A pop-up sprinkler's soft wiper seal needs a stiff carrier that holds it under the screw cap, whatever angle the cap stops at. From the cap's ceiling as datum, the seal's 1.8 mm gasket flange lies below it, and the seal's body rises through an opening of Ø31 mm; its lower lip hangs inside the carrier from 2.7 down to 1.4 mm above the datum, with a back face of up to Ø21.8 mm that mould steel must reach from below. The body's neck is Ø38.5 mm, with a ledge of Ø36.9 mm inside diameter 3.8 mm below the datum, to catch the carrier when someone treads on the head. A loose stop ring, Ø25.8 by 1.2 mm with its underside on the datum, pushes up with 380 N in a surge, and a Ø25.5 mm spring presses on it from below. Wanted: 500,000 a year.

The seal can be moulded straight onto a PP carrier, which saves an assembly step and keeps the lips true to it. That decides the bore: Ø22.2 mm and plain, so the steel behind the lower lip draws out downwards.

The part is a hat with a brim. The brim is Ø38.2 by 1.8 mm, directly under the gasket. It has 0.2 mm of air over the neck's ledge and overlaps it by 0.65 mm, so a foot's load goes into the body. The hat is a nest of Ø26.2 mm that centres both stop ring and spring. Its roof, 2.2 mm thick at most, takes the ring's thrust, and its inside corner is R0.7, so the ring's edge must be rounded to suit.

Everything is round, so the cap may stop anywhere. The one exception is a flat 0.6 mm deep on the brim: the gate sits there, and its stub of up to 0.5 mm stays off the neck's bore.

The part in OpenSCAD (millimetres):

```openscad
// Seal support. Origin under the cap's ceiling. It is round, so the cap shuts at any angle.

$fn = 96;
eps = 0.01;

LEAN = 0.1;  // draft of the short faces, over their height
ROOT = 0.5;  // radius of the edge at the nest's mouth
GATE_SINK = 0.6;  // a flat keeps the gate's vestige clear of the neck's bore
GASKET_T = 1.8;
HEEL_Z = 2.7;
// stop ring and spring nest in the support
SUPPORT_R = 19.1;
SUPPORT_T = 1.8;
NEST_R = 13.1;
NEST_T = 2;
NEST_ROOT = 0.7;
// the steel behind the pressure lip draws out through this bore
HAT_R = 13.8;
HAT_BORE_R = 11.1;
HAT_H = 3.4;
STOP_RING_T = 1.2;  // the ring under the lips seats the spring, guides the riser and is its top stop

under = -GASKET_T - SUPPORT_T;

function unit(v) = v / norm(v);

// Arc of radius r that rounds the corner p between its neighbours a and b.
function fillet(a, p, b, r, steps = 24) =
    let (
        u = unit(a - p),
        v = unit(b - p),
        half = acos(u * v) / 2,
        centre = p + unit(u + v) * r / sin(half),
        start = p + u * r / tan(half) - centre,
        from = atan2(start[1], start[0]),
        sweep = -sign(cross(u, v)) * (180 - 2 * half)
    )
    [for (i = [0 : steps])
        let (angle = from + sweep * i / steps)
        centre + r * [cos(angle), sin(angle)]];

// The face of the support on which the seal is moulded, from the inside outward.
function hat() = [
    [HAT_BORE_R, HEEL_Z],
    [HAT_BORE_R + HAT_H - HEEL_Z, HAT_H],
    [HAT_R, HAT_H],
    [NEST_R + NEST_T, -GASKET_T]
];

// What a gate's flat takes off the +x side of a rim that stands on height z.
module gate_flat(rim_r, z, height) {
    translate([rim_r - GATE_SINK, -rim_r, z - eps])
        cube([2 * GATE_SINK, 2 * rim_r, height + 2 * eps]);
}

module support() {
    bore = [HAT_BORE_R, STOP_RING_T];
    rim = [SUPPORT_R, under];
    mouth = [NEST_R + LEAN, under];
    nest = [NEST_R, STOP_RING_T];

    rotate_extrude()
        polygon(concat(
            [bore],
            hat(),
            [[SUPPORT_R, -GASKET_T], rim],
            fillet(rim, mouth, nest, ROOT),
            fillet(mouth, nest, bore, NEST_ROOT)
        ));
}

difference() {
    support();
    gate_flat(SUPPORT_R, under, SUPPORT_T);
}
```
